Wanted: the toothed ring of a worm wheel, 3,000 a year. Measure from its own axis and middle plane.

A hardened steel worm crosses it with its axis 130 mm away. The worm has one right-hand start, 15.78 mm lead, 54 mm reference diameter, 64 mm over the tips, 41.5 mm at the root and 20° flanks. The ratio is 40.

The ring sits on an iron hub with a 156.08 mm seat. The hub's flange, 188 mm across, bears on one side face 19 mm from the middle plane, and has twenty 9 mm holes on a 172 mm circle. The whole wheel must pass a 234 mm opening.

It carries 1,050 N m, and 2,390 N m in a jam, either way, with 4 m/s of sliding in oil at 85 °C. Our hobber can only feed straight through, which would leave the teeth touching at points.

Sliding against hard steel calls for a bearing bronze, so the ring is CuSn12. Centrifugally cast tube gives a sound blank with little waste in the bore. It is turned to 218 mm outside, 156 mm bore and 38 mm width, with a shallow throat.

Point contact would overload the bronze. The forty tooth gaps therefore curve round the worm, about 36° to each side, and bear in lines. A ball cutter mills them with the ring on a mandrel. The gaps leave 0.35 mm of backlash, and 0.06 mm of relief at the ends lets oil in. Their roots are round.

Twenty blind M8 threads in one side face clamp the ring to the hub's flange. Each lies under a tooth, not under a gap, and at least 6 mm of bronze separates it from the root circle. Chamfers of 1.5 mm in the bore lead the ring onto its seat.

CAD program (build123d, mm):

```python
"""Wheel rim."""

from math import asin, atan2, cos, degrees, hypot, pi, radians, sin, sqrt, tan
from build123d import *

CENTRES = 130
MODULE, TEETH, PRESSURE_ANGLE, BACKLASH, WORM_R = 5, 40, 20, 0.35, 27  # normal module; one right-hand start
LEAD_ANGLE = degrees(asin(MODULE / (2 * WORM_R)))
LEAD = pi * MODULE / cos(radians(LEAD_ANGLE))
WHEEL_R = TEETH * LEAD / (2 * pi)
WORM_TIP_R = WORM_R + MODULE
CROWN = 0.06  # relief at the ends of the wheel's teeth, which lets the oil in
GAP_R, ROOT_ROUND = WORM_TIP_R + 0.3, 1.9  # where the wheel's flanks end, from the worm's axis, and the round root below
BLEND = 3
SCREW_D = 8
SCREW_PITCH = 1.25
RIM_BORE = 156
RIM_LEAD_IN = 1.5
RIM_HOLE = (SCREW_D, SCREW_PITCH, 17, 20)
RIM_W, RIM_R, RIM_CHAMFER, THROAT_R = 38, 109, 3, WORM_R - MODULE
RIM_SCREWS = (86, 20, 0)


def polar(r, angle):
    return r * cos(radians(angle)), r * sin(radians(angle))


def tap_drill(d, pitch):
    return round(d - pitch, 1)


def turned(outline, blends=(), radius=BLEND):
    """A body of revolution about z from (r, z) corners; those listed in blends are rounded."""
    with BuildPart() as body:
        with BuildSketch(Plane.XZ) as section:
            Polygon(*outline, align=None)
            if blends:
                fillet([section.vertices().sort_by_distance(outline[k])[0] for k in blends], radius)
        revolve(axis=Axis.Z)
    return body.part


def tapped(d, pitch, thread, depth):
    """A blind tapped hole down from z = 0, with the drill's point."""
    r = tap_drill(d, pitch) / 2
    return turned([(0, 0), (0, -depth - r * tan(radians(20))), (r, -depth), (r, -thread), (d / 2, -thread), (d / 2, 0)])


def wheel_flank(x, z, side):
    """The point of a tooth gap that the worm's flank touches, x from the wheel's axis and z from its middle plane."""
    h, slope, screw = CENTRES - x, tan(radians(PRESSURE_ANGLE)), LEAD / (2 * pi)
    r = hypot(h, z)
    half = LEAD / 4 - (r - WORM_R) * slope + BACKLASH / 2 + CROWN * (2 * z / RIM_W) ** 2
    touch = (WHEEL_R - x) / (side * slope * h / r + screw * z / r ** 2)
    roll = (touch - side * half - screw * atan2(z, h)) / WHEEL_R
    return polar(hypot(x, touch), degrees(atan2(touch, x) - roll))


def tooth_gap():
    """It wraps round the worm, so that the teeth bear across their width."""
    with BuildPart() as gap:
        for z in [(RIM_W / 2 + 0.5) * k / 5 for k in range(-5, 6)]:
            root = CENTRES - sqrt(GAP_R ** 2 - z ** 2)
            reach = ROOT_ROUND * GAP_R / (CENTRES - root)
            with BuildSketch(Plane.XY.offset(z)):
                with BuildLine() as outline:
                    for side in (-1, 1):
                        Spline(*[wheel_flank(root + (RIM_R - 1 - root) * k / 5, z, side) for k in range(6)])
                    a, b = outline.edges().sort_by(Axis.Y)
                    Bezier(a @ 0, a @ 0 - (a % 0) * reach, b @ 0 - (b % 0) * reach, b @ 0)
                    Line(a @ 1, b @ 1)
                make_face()
        loft()
    return gap.part


side = RIM_W / 2
half = [(RIM_R, side - RIM_CHAMFER), (RIM_R - RIM_CHAMFER, side), (RIM_BORE / 2 + RIM_LEAD_IN, side), (RIM_BORE / 2, side - RIM_LEAD_IN)]
with BuildPart() as rim:
    add(turned([*half, *[(r, -z) for r, z in half[::-1]]]))
    with Locations((0, 0, side)), PolarLocations(*RIM_SCREWS):
        add(tapped(*RIM_HOLE), mode=Mode.SUBTRACT)
    Torus(CENTRES, THROAT_R, mode=Mode.SUBTRACT)
    with PolarLocations(0, TEETH, 180 / TEETH):
        add(tooth_gap(), mode=Mode.SUBTRACT)

result = rim.part
```
